Two small wheels under the front of a steel litter container each need a bracket, 400 a year in all. The container's lower front edge is bevelled at 45°, 69 mm each way. From the bevel's lower end, the wheel's axis lies 40 mm forward and 2 mm down. The wheel is 52 mm across and 24 mm wide, and runs on a shoulder screw with 13 mm of M8 thread. It sits inboard of the bracket, whose inner face is 16 mm in from the container's side. The full container weighs 97 kg; on uneven ground one wheel may take 500 N. The wheels roll over wet, gritty road.

The screw can be held from one side, so a single flat ear is enough, and the wheel stays free to come off inboard. I cut it from 7.9 mm S235. The screw has a neck of about 3 mm under its shoulder, so its M8 thread engages over about 5 mm. That is enough: 500 N at the wheel's middle, 12.5 mm from the ear, pries over the edge of the 10 mm shoulder and pulls at the thread with 500 × 12.5 / 5 = 1250 N, while 5 mm of M8 thread in S235 bears over 10 kN. The thread's end stops about 3 mm inside the container's side, where it can't catch.

The ear's upper edge lies along the bevel for 80 mm and is welded there, which spreads the wheel's sideways lever over a long seam. From that edge it narrows to rounded corners round the axle. Its foot ends 16 mm below the axis, 10 mm above the road, so the wheel touches first.

The wheel clears the bevel by nearly 4 mm. The thread is cut after welding, so that heat can't pull it out of line, and the ear is coated with the container.

The model, in build123d:

```python
"""Front ear. x runs through the plate, y forward, z up; the bevel's lower end lies at y = 120, z = 62."""

from build123d import *

T8 = 7.94
CUT = Mode.SUBTRACT
HOPPER_FRONT = 189
HOPPER_FLOOR = 62
HOPPER_CHIN = 69
FRONT_CASTOR = (160, 60)


def contour(*points):
    """A polygon; a corner given as (u, v, r) is rounded."""
    face = Face(Wire.make_polygon([p[:2] for p in points]))
    for u, v, r in (p for p in points if len(p) == 3):
        face = face.fillet_2d(r, [face.vertices().sort_by_distance((u, v, 0))[0]])
    return face if face.normal_at().Z > 0 else -face


def holes(points, d):
    with Locations(*points):
        Circle(d / 2, mode=CUT)


y, z = FRONT_CASTOR
with BuildPart() as part:
    with BuildSketch(Plane.YZ):
        add(contour((HOPPER_FRONT - HOPPER_CHIN + 6, HOPPER_FLOOR + 6), (y - 10, z - 16, 10), (y + 16, z - 16, 12), (HOPPER_FRONT - 6, HOPPER_FLOOR + HOPPER_CHIN - 6)))
        holes([FRONT_CASTOR], 8)
    extrude(amount=T8)

result = part.part
```
